A welding robot carries its wire on an open spool, and this part shields the spool's rim from hands and spatter while the operator watches how much wire is left. It stands on the outer face of a flat, clear polycarbonate disc, 320 mm across and concentric with the spool. Measured from that face, the usual spool is 250 mm across and lies between 21 and 93 mm; a 300 mm spool must also turn freely. The wire runs off to an inlet 184 mm behind the spool's axis and 163 mm above it, and must never touch the guard, whether the spool is full or nearly empty. Spools are changed by drawing them off along the axis. The guard takes only its own weight and chance knocks. 500 are needed a year.

The wire has to stay in sight, so I use clear polycarbonate, which also takes a knock and bonds to the disc. A moulding this size would need a large tool for a shape that is only a curved strip. I rout the strip from 2 mm sheet, since a laser would char the edge that is bonded, and bend it warm on rolls.

The outside radius is 160 mm, flush with the disc's rim. That leaves 158 mm inside, 8 mm clear of a 300 mm spool. The width is 104 mm, so it covers the usual spool and 11 mm beyond.

The band spans 248° and leaves 112° open, from 32° below the rearward horizontal to 80° above it. The wire crosses the rim at roughly 10° to 35° above the horizontal, depending on how full the spool is, so it stays well clear of both ends. The flat strip is 159 × 4.33 = 688 mm long at mid-thickness. Its plain 2 mm edge is the joint face.

The part in OpenSCAD (millimetres):

```openscad
// Guard band, standing on the disc's outer face at z = 0, with the spool's axis as z.
//
// It is drawn from +X round to 248 degrees. With +X rearward and +Y up, it is turned on by 80 degrees (GUARD_FROM) when it is bonded to the disc.

$fn = 360;

GUARD_R = 160;
GUARD_T = 2;
GUARD_W = 104;
GUARD_FROM = 80;
GUARD_TO = 328;

module guard_band() {
    rotate_extrude(angle = GUARD_TO - GUARD_FROM)
        translate([GUARD_R - GUARD_T, 0])
            square([GUARD_T, GUARD_W]);
}

guard_band();
```
